- Carries three heated muscles in a demonstration forearm, and slides out with them.
- Datum: elbow axis z = 0, forearm's middle x = 0; mm.
- Forearm slots: 4.5 wide, 47.5 across, closed at z = 58.4; entry from the elbow.
- M2.5 anchor screws at z = −12.5, x = −20, −11.5, −3 and 5.5. Pulls of 12, 12 and 7 N toward the wrist on the first three act 8.9 in front of the panel.
- A guide block in front has 2.5 mm pegs at (−18, 16) and (−1, 16), and takes 2.2 mm screws from behind at (−19, 24.5) and (6, 16).
- Heaters at 105 °C lie 1.5 in front of the panel, in slots in felt. Their fuses (4 wide) reach 0.8 past its face, and their wires leave backward, 4 to 23 from the first three anchors, on lines leaning 6.5°, 4.8° and 3.1° toward +X.
- Bare electrical contacts nearby. 10 a year.

Heat and bare contacts settle the material. Aluminium would draw heat from the muscles and could short the contacts; acrylic softens near 105 °C. Phenolic laminate insulates, stays stiff when warm and mills cleanly from sheet.

It is 4 mm thick, 47 mm wide and 87 mm long, from z = −29 to 58, with 0.25 mm to spare on each side in the slots. A 1 mm chamfer round both faces leads it in.

The anchor holes are 2.9 mm, and so are the peg holes, so one cutter does both. The guide's screws pass through 2.5 mm.

Behind each muscle is a slot 5 mm wide and 20 mm long, on that muscle's own slant. It takes the back of the fuse and lets the wires through, so the heater can lie only 1.5 mm off the panel. Holes and slots are cut square to the faces.

CAD program (CadQuery, mm):

```python
"""Panel."""

import cadquery as cq

SCREW_CLEAR = 2.5
PANEL_W, PANEL_TOP = 47, 58
PANEL_T, PANEL_Y, PANEL_FOOT, PANEL_R = 4, 1.6, -29, 2
PANEL_BACK = PANEL_Y + PANEL_T
ANCHOR_Z, ANCHOR_PITCH = -12.5, 8.5
ANCHORS = [-20 + i * ANCHOR_PITCH for i in range(4)]
ANCHOR_HOLE = 2.9
MUSCLES = {"index": (ANCHORS[0], 6.5), "middle": (ANCHORS[1], 4.8), "little": (ANCHORS[2], 3.1)}  # anchor, lean toward the wrist
GUIDE_SCREWS = [(-19, 24.5), (6, 16)]
GUIDE_PEGS = [(-18, 16), (-1, 16)]
COIL_START = 3.5
TROUGH_L = 19.5
FABRIC_MARGIN = 0.5
HEATER_FOOT = COIL_START + FABRIC_MARGIN
PANEL_SLOT_W = 5


def front(y=0):
    """Workplane (x, z), facing -Y."""
    return cq.Workplane("XZ", origin=(0, y, 0))


PANEL_EDGE = 1  # chamfer that leads it into the forearm's slots
FELT_SLOT_L = COIL_START + TROUGH_L + 1
PANEL_SLOT = (HEATER_FOOT, FELT_SLOT_L)

panel = (
    front(PANEL_BACK)
    .center(0, (PANEL_FOOT + PANEL_TOP) / 2)
    .rect(PANEL_W, PANEL_TOP - PANEL_FOOT)
    .extrude(PANEL_T)
    .edges("|Y")
    .fillet(PANEL_R)
    .faces("|Y")
    .edges()
    .chamfer(PANEL_EDGE)
)
panel = panel.cut(
    front(PANEL_BACK)
    .pushPoints([(x, ANCHOR_Z) for x in ANCHORS] + GUIDE_PEGS)
    .circle(ANCHOR_HOLE / 2)
    .extrude(PANEL_T)
)
panel = panel.cut(front(PANEL_BACK).pushPoints(GUIDE_SCREWS).circle(SCREW_CLEAR / 2).extrude(PANEL_T))
for x, lean in MUSCLES.values():  # for each heater's fuse, thermistor and leads
    panel = panel.cut(
        front(PANEL_BACK)
        .transformed(offset=(x, ANCHOR_Z, 0), rotate=(0, 0, -lean))
        .center(0, sum(PANEL_SLOT) / 2)
        .slot2D(PANEL_SLOT[1] - PANEL_SLOT[0], PANEL_SLOT_W, 90)
        .extrude(PANEL_T)
    )

result = panel
```
